Under each foot of a wheeled toy robot we need a sole that also carries its drive: 120,000 a year. Datum is the floor below the ankle. A 2 mm axle lies 23 mm behind and 12 mm up, with wheels whose inner faces are 32.2 mm apart, and a gear of 17.1 mm on it. At the same height lie two 1.5 × 9.2 mm gear pins, 12.3 and 1.9 mm behind, and the shaft of a 130-size motor, 8.1 mm ahead; its can, 20.1 × 15.1 × 25 mm, lies across the foot.

A lid closes the drive from above at axle height, and its roof begins 20.8 mm up. A free roller, 16 mm in diameter and 10 mm wide, touches the floor 40 mm ahead. On both sides of it the foot's bosses for its pin lie over the sole, and reach down to 5.6 mm above the floor. The sole must clear the floor by 1.5 mm. At motor stall the axle's gear is pushed up or down with 8.6 N. Assembly should be possible from above only.

All shafts lie at one height, so the sole can be the lower half of the gearbox, split through their axes. Motor, gear pins and axle drop into half-round seats from above, and the lid's seats close them. Tooth forces act mainly up or down there, 8.6 N at the axle's gear, straight into sole or lid.

Height is tight. The sole starts 1.7 mm above the floor and is 1.4 mm thick, so its inside lies at 3.1 mm. The axle's gear reaches down to 12 − 8.55 = 3.45 mm and clears it by 0.35 mm.

It is moulded in ABS, 31.2 mm wide, which leaves 0.5 mm to each wheel. Most of the gearbox's walls taper from 1.6 to 1.4 mm, and one core forms everything inside, seats included. Three tall bosses take the lid's screws; they are cored from below as well, so they don't sink.

In front, the plate is slotted for the roller and stiffened by six low ribs. Behind the axle the underside rises at 26°.

The model, in CadQuery:

```python
"""Sole."""

import math
import cadquery as cq

RIB = 1.4
BOSS_D = 4.6
PILOT_D = 1.7
PILOT_DEPTH, CORE_DRAFT = 12, 0.55  # the deepest pilot hole, and the draft of small core pins
PIN_D, PIN_HOLE = 2, 2.2  # the axle and the motor's shaft, and the axle's seat
SOLE_Z = 1.7
RAMP_Y, RAMP_ANGLE = 26.5, 26  # behind the axle, sole and heel rise from the floor
MODULE = 0.5
TEETH = ((8, 32), (9, 33), (10, 33))
MESH_IN = 0.06  # the seats stand this much closer than the pitch circles, since the load pushes each gear to the far side of its play
WHEEL_D = 24
AXLE_Y = 23
AXLE_Z = WHEEL_D / 2
SHAFT_Y = [AXLE_Y - sum(MODULE * sum(pair) / 2 - MESH_IN for pair in TEETH[k:]) for k in range(3)]  # motor, first pin, second pin
GEAR_PIN_D = 1.5
GEAR_PIN_L = 9.2
BOX_X, BOX_FRONT, BOX_BACK, BOX_TOP, SOLE_FRONT = 15.6, -21, 34, 22.2, -49
MOTOR_X, CHAMBER = 4.7, (6.3, 13.7)  # the motor's face, and the room for the gears
BOX_SCREWS = [(-6, 9), (-6, 28), (10, -16)]
MOTOR_W = 20.1
MOTOR_H = 15.1
MOTOR_NOSE = (6.15, 1.7)
MOTOR_SHAFT = 9.4
IDLER_D = 16
IDLER_W = 10
IDLER_Y = -40


def cos(degrees):
    return math.cos(math.radians(degrees))


def tan(degrees):
    return math.tan(math.radians(degrees))


def slab(x0, x1, y0, y1, r, a, b, draft=0.0):
    """A rounded rectangle drawn from height a up to b, narrowing by its draft."""
    outline = cq.Sketch().rect(x1 - x0, y1 - y0).vertices().fillet(r)
    return (
        cq.Workplane("XY", origin=((x0 + x1) / 2, (y0 + y1) / 2, a))
        .placeSketch(outline)
        .extrude(b - a, taper=draft)
    )


def rod(d, y, a, b):
    """A pin of diameter d along X, at the height of the axle."""
    return cq.Workplane("YZ", origin=(a, y, AXLE_Z)).circle(d / 2).extrude(b - a)


def screw_rods(d, a, b, draft):
    """Upright pins at the screws, of diameter d at height a, narrowing by their draft toward b."""
    length = abs(b - a)
    cone = cq.Solid.makeCone(d / 2, d / 2 - length * tan(draft), length, cq.Vector(0, 0, a), cq.Vector(0, 0, b - a))
    return cq.Workplane("XY").pushPoints(BOX_SCREWS).eachpoint(lambda loc: cone.moved(loc))


def heel_ramp(lift=0.0):
    """The wedge of air under the heel."""
    rise = lambda y: SOLE_Z + (y - RAMP_Y) * tan(RAMP_ANGLE) + lift / cos(RAMP_ANGLE)
    side = [(y, rise(y)) for y in (RAMP_Y - 8, RAMP_Y + 26)] + [(RAMP_Y + 26, rise(RAMP_Y - 9))]
    return cq.Workplane("YZ", origin=(-BOX_X - 1, 0, 0)).polyline(side).close().extrude(2 * BOX_X + 2)


def motor_can(grow=0.0):
    """The 130 frame's can where it passes the side wall: round sides and two flats."""
    plane = cq.Workplane("YZ", origin=(-BOX_X - 1, SHAFT_Y[0], AXLE_Z))
    flats = plane.rect(2 * MOTOR_W, MOTOR_H + 2 * grow).extrude(4)
    return (
        cq.Workplane("YZ", origin=(-BOX_X - 1, SHAFT_Y[0], AXLE_Z))
        .circle(MOTOR_W / 2 + grow)
        .extrude(4)
        .intersect(flats)
    )


def drive_seats():
    """The seats that sole and lid share, half in each: motor, gear pins and axle."""
    middle = sum(CHAMBER) / 2
    return [
        motor_can(0.05),
        rod(MOTOR_NOSE[0] + 0.05, SHAFT_Y[0], MOTOR_X - 1, CHAMBER[0] + 1),
        rod(PIN_D + 0.8, SHAFT_Y[0], middle, MOTOR_X + MOTOR_SHAFT + 0.5),
        *(rod(GEAR_PIN_D + 0.02, y, middle - GEAR_PIN_L / 2 - 0.1, middle + GEAR_PIN_L / 2 + 0.1) for y in SHAFT_Y[1:]),
        rod(PIN_HOLE, AXLE_Y, -BOX_X - 1, BOX_X + 1),
    ]


floor = SOLE_Z + RIB

# the plate, with the roller's opening
opening_x, opening_y = (IDLER_W + 1.2) / 2, (IDLER_D + 3.6) / 2
sole = slab(-BOX_X, BOX_X, SOLE_FRONT, BOX_BACK, 1.5, SOLE_Z, floor).cut(
    slab(-opening_x, opening_x, IDLER_Y - 1.5 - opening_y, IDLER_Y - 1.5 + opening_y, 0.6, SOLE_Z - 1, floor + 1)
)

# the lower half of the gearbox
sole = sole.union(slab(-BOX_X, BOX_X, BOX_FRONT, BOX_BACK, 1.5, floor, AXLE_Z, 0.6))
lining = heel_ramp(RIB)
for x0, x1 in ((-BOX_X + RIB + 0.2, MOTOR_X), CHAMBER):
    room = slab(x0, x1, BOX_FRONT + RIB + 0.2, BOX_BACK - RIB - 0.2, 0.6, floor, AXLE_Z + 1, -0.6)
    sole = sole.cut(room.cut(lining))

# ribs that bear on the foot's bosses for the roller's pin
rib_front, rib_back = SOLE_FRONT + 1.5, BOX_FRONT + 0.7
ribs = (
    cq.Workplane("XY", origin=(0, (rib_front + rib_back) / 2, floor))
    .pushPoints([(side * x, 0) for x in (6.8, 10.6, 14.4) for side in (1, -1)])
    .rect(1.2, rib_back - rib_front)
    .extrude(5.55 - floor, taper=1)
)
sole = sole.union(ribs)

# screw bosses with their pilot holes
meet = BOX_TOP - RIB
sole = sole.union(screw_rods(BOSS_D, meet, floor, -0.6))
sole = sole.cut(screw_rods(PILOT_D + 0.06, meet, meet - PILOT_DEPTH, CORE_DRAFT))

sole = sole.cut(heel_ramp())
for seat in drive_seats():
    sole = sole.cut(seat)
sole = sole.cut(screw_rods(2.4, SOLE_Z, BOX_TOP - PILOT_DEPTH - 2 * RIB, 1))

result = sole
```
